We need a passage for nine leads up through the hollow waist drive of a welding robot, one per robot, 400 a year. It keeps the leads away from turning parts and gear grease.

Heights are from the underside of the drive's fixed output nose, upward positive. The nose has a 66 mm bore and three M4 threads on a 74 mm circle, and it sits in an 84 mm bore that runs on below it. A flat gasket, 0.8 mm when squeezed, goes against its underside. From 15 to 102 mm a sleeve of 53 mm bore spins round your part at about 920 rpm. A lip seal for a 50 mm shaft runs at 105 mm, as the turret turns at up to 175°/s. A rubber insert begins at 111 mm.

The leads fill a 35 mm circle and twist 165° either way, so give them all the bore you can. A push-in bushing with a 1.5 mm wall will line the lower edge.

The seal fixes the outside at 50 mm, which leaves 1.5 mm to the spinning sleeve. I take a 3 mm wall, so the bore is 44 mm, or 41 inside the bushing, round a 35 mm bundle.

It is turned from 6061 in one piece. The lip would wear a groove in bare aluminium, so the tube still needs hard anodising. The running surface stays cylindrical to 108 mm, past the lip at 105, and then tapers by 0.8 mm a side to the top at 110, so that the seal slides on without damage.

At the foot a flange of 82 mm, 4 mm thick, fits in the 84 mm bore and carries three 4.5 mm holes. It stops 0.8 mm below the nose to leave room for the squeezed gasket. A spigot of 65.96 mm enters the 66 mm bore by 3 mm and centres the tube, since the sleeve has little room to spare. Both ends of the bore are chamfered 1 mm for the leads and the bushing.

CAD program (CadQuery, mm):

```python
"""Waist tube."""

import cadquery as cq

LEAD = 0.5  # lead-in chamfer of pilots and seats
SLIP = 0.04  # play of a pilot, taken off the spigot
M4_CLEARANCE = 4.5

NOSE_H = 7
J1_CENTRE = 66
SQUEEZED = 0.8
DECK = (150, 168)
GUIDE_D, GUIDE_BORE, GUIDE_FLANGE, GUIDE_T, GUIDE_TOP = 50, 44, 82, 4, 271
GUIDE_Z = DECK[1] - NOSE_H
GUIDE_GRIP = GUIDE_T + SQUEEZED
GUIDE_PCD = 74

SPIGOT_R = (J1_CENTRE - SLIP) / 2
TUBE_TOP = GUIDE_TOP - GUIDE_Z

# (radius, height)
WAIST_TUBE = [
    (GUIDE_BORE / 2, 1 - GUIDE_GRIP),
    (GUIDE_BORE / 2 + 1, -GUIDE_GRIP),
    (GUIDE_FLANGE / 2, -GUIDE_GRIP),
    (GUIDE_FLANGE / 2, -SQUEEZED),
    (SPIGOT_R, -SQUEEZED),
    (SPIGOT_R, 2.5),
    (SPIGOT_R - LEAD, 3),
    (GUIDE_D / 2, 3),
    (GUIDE_D / 2, TUBE_TOP - 2),
    (GUIDE_D / 2 - 0.8, TUBE_TOP),
    (GUIDE_BORE / 2 + 1, TUBE_TOP),
    (GUIDE_BORE / 2, TUBE_TOP - 1),
]

tube = cq.Workplane("XZ").polyline(WAIST_TUBE).close().revolve(360, (0, 0), (0, 1))

# Clearance holes in the flange
holes = (
    cq.Workplane("XY", origin=(0, 0, -GUIDE_GRIP - 0.01))
    .polarArray(GUIDE_PCD / 2, 0, 360, 3)
    .circle(M4_CLEARANCE / 2)
    .extrude(GUIDE_GRIP + 0.01)
)

result = tube.cut(holes)
```
